This is the floor of a small quadcopter, 400 a year, flown over grass and concrete; x runs aft and y sideways from the craft's centre. Four 12 mm wide arms lie on it, each held by M3 screws at (±32.5, ±22) and (±25.6, ±9.8) and running outward at 60.6° to the x axis; full thrust presses each arm's root down with about 80 N, and crashes strike the arms from above. M3 screws with 5.7 mm heads on a 30.5 mm square above it must be reached from below, two nose walls 22 mm apart stand on it with 7 × 2.5 mm tabs at x -47, y ±12.25, an antenna's stem, 4 mm wide and 2.6 mm high, runs back along y = 0 from x -74 to x -66 and its 1 mm lead from there to x -56, and a 12.5 mm capacitor lies along x at x -42.5.

The plate has to clamp arms, locate the nose and let a key through, all in one flat piece. It is routed from 3 mm phenolic laminate, which is cheap, insulating and needs no tool.

Under the root screw's 5.7 mm head, tightening presses hardest: 0.5 N m pulls an M3 screw with about 830 N, which over 17.5 mm² makes 48 MPa. The 80 N adds at most 4.6 MPa, and the laminate bears some 200 MPa flatwise. Four ears follow the arms about 17 mm past their outer screws, to back an arm that is struck from above.

Holes of 6.5 mm pass the stack screws' heads. The nose is 21.6 mm wide, to enter between walls 22 mm apart, and the tab slots have 0.3 mm of play. A 4.4 mm slot, open at the nose, takes the antenna's stem and lead inside the plate's thickness. Two small slots beside the capacitor pass a cable tie. The middle and rear windows save mass.

The part in build123d (millimetres):

```python
"""Bottom plate."""

import math
from build123d import *

M3_CLEAR = 3.2
TIE_T = 1.0
MOTOR_X, MOTOR_Y = 68.5, 86.0
POST_X, POST_Y = 32.5, 22.0  # the arms' outer screws, on the arms' centre lines
BOTTOM_T = 3.0
CROSS_L = 22.0
EDGE_CHAMFER = 0.5
ARM_ANGLE = math.degrees(math.atan2(MOTOR_Y - POST_Y, MOTOR_X - POST_X))
ARM_SIN, ARM_COS = math.sin(math.radians(ARM_ANGLE)), math.cos(math.radians(ARM_ANGLE))
ARM_SCREW_PITCH = 14.0
ROOT_X, ROOT_Y = POST_X - ARM_SCREW_PITCH * ARM_COS, POST_Y - ARM_SCREW_PITCH * ARM_SIN
STACK_PITCH = 30.5  # the standard flight stack's hole square
NOSE_X, NOSE_HALF, NOSE_STEP_X = -74.3, CROSS_L / 2 - 0.2, -55.0
BOTTOM_OUTLINE = [(NOSE_X, NOSE_HALF, 1), (NOSE_STEP_X, NOSE_HALF, 1.2), (NOSE_STEP_X, 15, 2), (-51, 22, 12), (-48.5, 34, 3), (-40, 37, 3), (-32, 29.5, 4), (-25, 29, 4), (-17, 22, 8),
                  (17, 22, 8), (25, 29, 4), (32, 29.5, 4), (40, 37, 3), (48.5, 34, 3), (50, 20, 12), (53, 10, 5)]
BOTTOM_WINDOW = (22.0, 16.0, 4.0)  # length, width, corner radius
BOTTOM_VENT_X, BOTTOM_VENT = 40.5, (11.0, 18.0, 4.0)
DRIVER_HOLE = 6.5  # reaches the stack screws
COAX_SLOT_END, COAX_SLOT_W = -56.0, 4.4
TAB_X, TAB_L, TAB_PLAY = -47.0, 7.0, 0.3  # the nose walls' tabs
TIE_SLOT = (4.6, 2.4)
CHEEK_IN, CHEEK_T = CROSS_L / 2, 2.5
ROTORS = {"front left": (-1, -1, 177), "front right": (-1, 1, 179), "rear right": (1, 1, -11), "rear left": (1, -1, 6)}
CAPACITOR_X = -42.5
CAPACITOR_D = 12.5
CORNERS = [(sx, sy) for sx, sy, _ in ROTORS.values()]
SIDES = (-1, 1)


def both_sides(half):
    """A whole outline from the corners on its +y side."""
    return half + [(x, -y, *rest) for x, y, *rest in reversed(half) if y]


def outline(corners):
    """A face through corners (x, y, radius)."""
    face = Face(Wire.make_polygon([(x, y) for x, y, _ in corners]))
    for x, y, radius in corners:
        if radius:
            face = face.fillet_2d(radius, [face.vertices().sort_by_distance((x, y, 0))[0]])
    return face if face.normal_at().Z > 0 else -face


def four(x, y):
    return [(sx * x, sy * y) for sx, sy in CORNERS]


def rim_of(part):
    return part.faces().sort_by(Axis.Z)[-1].outer_wire().edges()


with BuildPart() as plate:
    with BuildSketch():
        add(outline(both_sides(BOTTOM_OUTLINE)))
        SlotCenterPoint((NOSE_X, 0), (COAX_SLOT_END, 0), COAX_SLOT_W, mode=Mode.SUBTRACT)
        RectangleRounded(*BOTTOM_WINDOW, mode=Mode.SUBTRACT)
        with Locations((BOTTOM_VENT_X, 0)):
            RectangleRounded(*BOTTOM_VENT, mode=Mode.SUBTRACT)
        with Locations(*four(POST_X, POST_Y), *four(ROOT_X, ROOT_Y)):
            Circle(M3_CLEAR / 2, mode=Mode.SUBTRACT)
        with GridLocations(STACK_PITCH, STACK_PITCH, 2, 2):
            Circle(DRIVER_HOLE / 2, mode=Mode.SUBTRACT)
        with Locations([(TAB_X, side * (CHEEK_IN + CHEEK_T / 2)) for side in SIDES]):
            SlotOverall(TAB_L + TAB_PLAY, CHEEK_T + TAB_PLAY, mode=Mode.SUBTRACT)
        with Locations([(CAPACITOR_X, side * (CAPACITOR_D + TIE_T) / 2) for side in SIDES]):
            SlotOverall(*TIE_SLOT, mode=Mode.SUBTRACT)
    extrude(amount=BOTTOM_T)
    chamfer(rim_of(plate), EDGE_CHAMFER)

result = plate.part
```
